Five cables, in a bundle about 50 mm across, rise through the middle of a robot's swivel drive, which is full of grease. We need the fixed tube that keeps grease and cables apart; 300 a year.

Measure from the underside of the base's floor, upward. The floor is 30 mm thick with a 95 mm bore, and has four M6 threads on a 110 mm circle in its underside. A gear with a 104 mm bore turns round the tube, about 35 turns for each turn of the arm. A lip seal for a 95 mm shaft sits in the turning housing from 286 to 298 mm; the arm turns at 133 degrees/s at most. A split rubber bush of 82 mm is pushed into the tube's lower end to grip the cables, which twist half a turn each way above it. No grease may leak past the floor.

The seal and the gear leave little choice outside: 94.9 mm, which fits the floor's bore and clears the gear by 4.5 mm all round. With the 82 mm bore for the bush the wall is about 6.5 mm.

The lip slides on the tube at only 2.32 × 47.5 = 110 mm/s, so plain S235 serves without hardening. It is turned from hollow bar, with flange and seal track in one piece.

The flange, 124 × 6 mm, lies under the floor, so the tube goes in from below and comes out without opening the drive. An O-ring groove 4 mm wide, 10 to 14 mm above the flange's seat, seals it in the floor. The top ends at 304 mm, 6 mm past the seal. Over the last 5 mm its outside tapers to 90 mm, to lead the lip on: the tube comes from the grease side, against the lip, which can fold over and leak. A 1 mm chamfer would leave the end 92.9 mm across, where a seal for 95 mm needs about 90 mm. The taper starts 1 mm past the seal, so the track keeps its full size. Inside, both ends have a 2 mm chamfer where cables rub; at the top a flat rim 2 mm wide is left between chamfer and taper.

The part in OpenSCAD (millimetres):

```openscad
// Cable tube. Z points up; z = 0 lies 90 mm below the underside of the base's floor, which is at FLOOR_Z.

$fn = 192;

PILOT_PLAY = 0.1;
GLAND_W = 4;
GLAND_DEPTH = 2.4;
FLOOR_Z = 90;
TUBE_D = 95;
TUBE_BORE = 82;
TUBE_TOP = 394;
TUBE_FLANGE = [124, 6];  // diameter, thickness
TUBE_PCD = 110;
TUBE_LEAD = [90, 5];  // the taper that leads the seal's lip on: diameter at the top end, length
CLEAR = 6.6;  // M6 clearance
FLANGE_EDGE = 1;
BORE_EDGE = 2;
eps = 0.01;

TUBE_FOOT = FLOOR_Z - TUBE_FLANGE[1];
GROOVE_Z = FLOOR_Z + 12;  // middle of the O-ring's groove

module tube_section() {
    flange_r = TUBE_FLANGE[0] / 2;
    tube_r = (TUBE_D - PILOT_PLAY) / 2;
    bore_r = TUBE_BORE / 2;
    polygon([
        // outside, upwards
        [flange_r - FLANGE_EDGE, TUBE_FOOT],
        [flange_r, TUBE_FOOT + FLANGE_EDGE],
        [flange_r, FLOOR_Z - FLANGE_EDGE],
        [flange_r - FLANGE_EDGE, FLOOR_Z],
        [tube_r, FLOOR_Z],
        [tube_r, TUBE_TOP - TUBE_LEAD[1]],
        [TUBE_LEAD[0] / 2, TUBE_TOP],
        // bore, downwards
        [bore_r + BORE_EDGE, TUBE_TOP],
        [bore_r, TUBE_TOP - BORE_EDGE],
        [bore_r, TUBE_FOOT + BORE_EDGE],
        [bore_r + BORE_EDGE, TUBE_FOOT]
    ]);
}

// An O-ring's groove round the spigot
module spigot_gland() {
    translate([TUBE_D / 2 - GLAND_DEPTH, GROOVE_Z - GLAND_W / 2])
        square([GLAND_DEPTH + 0.5, GLAND_W]);
}

module tube_screws() {
    for (k = [0 : 3])
        rotate([0, 0, 45 + 90 * k])
            translate([TUBE_PCD / 2, 0, TUBE_FOOT - eps])
                cylinder(d = CLEAR, h = TUBE_FLANGE[1] + 2 * eps);
}

difference() {
    rotate_extrude()
        difference() {
            tube_section();
            spigot_gland();
        }
    tube_screws();
}
```
